In a servo motor's metal receptacle, this part holds and insulates the power contacts. Datum: the seat under the receptacle, heights upward, x and y from the part's centre.

- Shell: window 9.7 × 9.4 mm; under it a recess 11.4 × 9.6 mm, 1.1 mm deep, narrowed at one corner: where y is above 1.3 mm, it reaches only to x = 4.95 mm. The part enters from below, one way only, and the seat traps it
- Plug: six fingers enter cavities of 3.4 × 1.9 mm, spaced 4.2 mm in x and 2.7 mm in y, down to 3.6 mm
- Four bought contacts: three at x = 2.1 mm, one at (−2.1, 2.7) mm. Barrel 1.55 mm, crimp 1.8 mm up to 2.6 mm high, tip at 6.6 mm; barbs spring out at 3.6 mm
- The other two places stay empty and closed
- 200 V class, 4.6 A peak; nobody's finger may touch a pin
- 100,000 a year

Thin walls between 200 V pins call for a stiff, flame-retardant moulding: PBT-GF30 V0, parted at the underside of its rim.

The body is 9.5 × 9.2 mm, 0.1 mm a side less than the window. Its 1 mm rim is 11 mm long and catches in the recess. One corner of the rim is cut back to match the shell, so the phases can't be swapped by turning the part round.

Six cavities leave 0.8 mm of wall between neighbours. At 7.7 mm high the part stands 1.1 mm above the pins' tips, out of a finger's reach.

Each of the four contacts gets a 1.5 mm hole, which grips its barrel by 0.05 mm, and the barbs catch on the cavity's floor. Each crimp lies in its own well, 2.0 mm across and 2.6 mm deep, with 0.7 mm of plastic to the next. The two spare cavities are left undrilled, so their floors stay shut.

CAD program (OpenSCAD, mm):

```openscad
// Power insert.

$fn = 96;
eps = 0.01;

MOULD_DRAFT = 0.7;
SMALL_R = 0.8;
PLAY = 0.1;
POWER = [9.5, 9.2];
POWER_H = 7.7;
CAVITY = [3.4, 1.9];
CAVITY_PITCH = [4.2, 2.7];
CAVITY_FLOOR = 3.6;
INSERT_RIM = 11;
INSERT_RIM_T = 1;
RIM_KEY = 3.5;
CONTACT_BARREL = 1.5;
CRIMP_D = 1.8;
CRIMP_END = 2.6;
CONTACTS = [for (k = [[1, 1], [1, 0], [1, -1], [-1, 1]])
    [k[0] * CAVITY_PITCH[0] / 2, k[1] * CAVITY_PITCH[1]]];  // U, V, W, earth

// The rim of an insert of that size, cut back at one corner so that it enters the shell one way only.
module insert_rim(size) {
    difference() {
        offset(r = SMALL_R)
            square([INSERT_RIM - 2 * SMALL_R, size[1] - 2 * SMALL_R], center = true);
        translate([size[0] / 2, size[1] / 2 - RIM_KEY])
            square(INSERT_RIM);
    }
}

// A rounded block that narrows upwards from its size at z = 0; "below" carries its slope on under that plane.
module drafted_block(size, r, h, below = 0) {
    slope = tan(MOULD_DRAFT);
    hull()
        for (sx = [-1, 1], sy = [-1, 1])
            translate([sx * (size[0] / 2 - r), sy * (size[1] / 2 - r), -below])
                cylinder(h = h + below, r1 = r + below * slope, r2 = r - h * slope);
}

// Six cavities: U, V, W, earth, and two that only a braked motor fills
difference() {
    union() {
        linear_extrude(INSERT_RIM_T)
            insert_rim(POWER);
        translate([0, 0, INSERT_RIM_T])
            drafted_block(POWER, SMALL_R, POWER_H - INSERT_RIM_T);
    }

    for (i = [-0.5, 0.5], j = [-1, 0, 1])
        translate([i * CAVITY_PITCH[0], j * CAVITY_PITCH[1], POWER_H])
            mirror([0, 0, 1])
                drafted_block(CAVITY, SMALL_R / 2, POWER_H - CAVITY_FLOOR, below = eps);

    for (c = CONTACTS)
        translate([c[0], c[1], -eps]) {
            cylinder(h = CAVITY_FLOOR + 2 * eps, d = CONTACT_BARREL);
            cylinder(h = CRIMP_END + eps, r = CRIMP_D / 2 + PLAY);
        }
}
```
